Where a drone motor's three wires enter the body, rain and dust must stay out. The wires are bundled in a round sleeve of 4.2 mm diameter. They pass through the middle of a round-ended slot in a nylon deck. The slot has to be large because a plug goes through it first: 12.8 × 6.1 mm at the top, narrowing evenly to 12.5 × 5.8 mm at 3 mm depth. A flat metal plate then covers the deck, with a 5 mm hole for the sleeve.

Fill the gap between sleeve and slot. There is no load beyond the tug of the wires, but the motor above runs hot. It must come out with the motor and go back in. The body is to reach IP54. We need 1,200 a year, and a new one should cost next to nothing.

A soft plug of constant section does this, so it can be cut from 3 mm silicone sheet with a simple knife die. Silicone stands the motor's heat and stays soft enough to be used again.

The outline is the slot's own shape, made larger: 13.1 × 6.4 mm. At the top of the slot that gives a squeeze of 0.15 mm a side, and 0.3 mm at the bottom, so the taper wedges the seal as it is pushed down. The seal needs no taper of its own.

The hole is 3.9 mm for the 4.2 mm sleeve, again 0.15 mm a side. Silicone gives way but keeps its volume: the seal has 189 mm³, and the tapered depth round the sleeve has room for only 161 mm³. So the 3 mm seal grows to about 3.5 mm in the slot. The metal plate presses its top level with the deck and keeps it from creeping out, and the extra half millimetre goes down into the slot below, which is open for the plug.

The part in CadQuery (millimetres):

```python
"""Lead seal. It is wedged into the deck's tapered slot, and the metal plate on the deck keeps it down."""

import cadquery as cq

SLEEVE_D = 4.2
LEAD_SLOT_L, LEAD_SLOT_W, LEAD_SEAL_T, LEAD_SEAL_GRIP = 12.5, 5.8, 3, 0.3  # the slot passes an MR30 plug

result = (
    cq.Workplane("XY")
    .slot2D(LEAD_SLOT_L + 2 * LEAD_SEAL_GRIP, LEAD_SLOT_W + 2 * LEAD_SEAL_GRIP)
    .circle((SLEEVE_D - LEAD_SEAL_GRIP) / 2)
    .extrude(LEAD_SEAL_T)
)
```
